Four signal lamps sit in a row at 8.5 mm pitch on a small circuit board, and each must light only its own part of the 36 × 3.6 mm lens above. Centred on the row, a round-ended frame of the cover, 43 × 10.5 mm outside with a 1.2 mm wall, comes down to 1.5 mm above the board's face, give or take the moulding's tolerance, and no light may leak under it. The lens's inner face slopes: midway between the lamps it is about 3.5, 4.3 and 4.9 mm above the board's face, with nothing of the cover in between. The piece is closed in, dry and unloaded apart from that frame; one goes into each of 2,000 sensors a year.

The gap under the frame varies with the mouldings, so the mask should be soft and a little too thick. Black foam of 2 mm is squeezed to 1.5 mm, a quarter, and closes the gap without pushing hard on the board.

It is cut from adhesive-backed sheet on a steel-rule die and sticks to the board. The outline matches the frame, 43 × 10.5 mm, so the frame's wall lands on foam all round.

Each lamp has its own well, 3.6 mm wide like the lens and 5.4 mm long. At 8.5 mm pitch that leaves webs of 3.1 mm between the wells, just over the 3 mm that the die needs.

On their own, these webs don't part the light: they are 2 mm high, and the lens is 3.5 to 4.9 mm above the board there. Light from a lamp's foot that grazes a bare web's edge, 2.7 mm out and 2 mm up, meets the lens up to 2.7 × 4.9 / 2 = 6.6 mm out, about 2.4 mm into the next lamp's part, which begins at 4.25 mm. So each of the three webs carries a bar of the same foam, 3 × 7.5 mm and 4 mm high, cut from adhesive-backed 4 mm sheet and stuck on top. It passes inside the frame, which is 8.1 mm wide there, and the 6 mm of foam is squeezed to between 3.5 and 4.9 mm against the lens. No lamp shines straight through the 0.3 mm that stays free at each end of a bar.

The part in FreeCAD (millimetres):

```python
"""Light mask."""

import FreeCAD as App
import Part
from FreeCAD import Vector

WINDOW_W = 3.6
DIE_WEB = 3  # the least slot or web of a steel-rule die
LEDS, LED_PITCH = 4, 8.5
MASK_T = 2
MASK_L, MASK_W = 43, 10.5
LIGHT_BAR_W, LIGHT_BAR_H = 7.5, 4  # on each web, up to the lens; free height, of the same foam
LED_SPOTS = [(0, (k - (LEDS - 1) / 2) * LED_PITCH) for k in range(LEDS)]


def slot(length, width, x=0, y=0):
    """A round-ended face along Y, centred on (x, y)."""
    r = width / 2
    s = length / 2 - r
    a, b = Vector(x + r, y - s, 0), Vector(x + r, y + s, 0)
    c, d = Vector(x - r, y + s, 0), Vector(x - r, y - s, 0)
    edges = [
        Part.LineSegment(a, b).toShape(),
        Part.Arc(b, Vector(x, y + s + r, 0), c).toShape(),
        Part.LineSegment(c, d).toShape(),
        Part.Arc(d, Vector(x, y - s - r, 0), a).toShape(),
    ]
    return Part.Face(Part.Wire(edges))


def mask_plan():
    windows = [slot(LED_PITCH - DIE_WEB - 0.1, WINDOW_W, x, y) for x, y in LED_SPOTS]
    return slot(MASK_L, MASK_W).cut(windows).Faces[0]


mask = mask_plan().extrude(Vector(0, 0, MASK_T))
bars = []  # bars, midway between the lamps
for k in range(LEDS - 1):
    y = (k - (LEDS - 2) / 2) * LED_PITCH
    corner = Vector(-LIGHT_BAR_W / 2, y - DIE_WEB / 2, MASK_T)
    bars.append(Part.makeBox(LIGHT_BAR_W, DIE_WEB, LIGHT_BAR_H, corner))

result = mask.fuse(bars).removeSplitter()
Part.show(result)
```
